At the lower pivot of a toggle clamp, two levers must swing together through 57 degrees while a rivet holds them tight. Design the piece between them on which they turn. It runs in a hardened, greased bush of 8.0 mm bore, 12.0 mm long with 0.3 mm chamfers at its mouths. That bush sits in two plates whose outer faces are 12.48 mm apart, and the levers must not rub on them. The rivet's shank is 5.5 mm, and the levers pull with 4.64 kN across the joint. One goes in each clamp, 6,000 a year.

The rivet should pull the levers tight without gripping the plates, so length matters most here. At 12.8 mm the sleeve stands 0.16 mm proud of the plates on each side, and that gap stays however hard the rivet is set.

Its outside is 7.88 mm, for 0.12 mm of running play in the bush. Pressure there is 4,640 / (7.88 × 11.4) = 52 MPa, which greased, hardened steel can take at this slow swing. The bore is 5.6 mm, an easy fit on the rivet, and leaves a wall of 1.14 mm.

I turn it from 16MnCr5 bar, case harden it and grind the outside centreless, since hardening would otherwise spoil the fit. Chamfers of 0.3 mm at both ends, inside and out, lead in the rivet and help the sleeve into its bush.

The part in CadQuery (millimetres):

```python
"""Lever sleeve."""

import cadquery as cq

LEVER_IN = 6.4
PIN_HOLE = 5.6
BUSH_HOLE, BUSH_PLAY = 8.0, 0.12
BREAK = 0.3  # lead-in chamfers

# Hardened. The long rivet clamps the levers on its ends, and it turns in the base bush
sleeve = (
    cq.Workplane("XY")
    .circle((BUSH_HOLE - BUSH_PLAY) / 2)
    .circle(PIN_HOLE / 2)
    .extrude(2 * LEVER_IN)
    .edges("%CIRCLE")
    .chamfer(BREAK)
)

result = sleeve
```
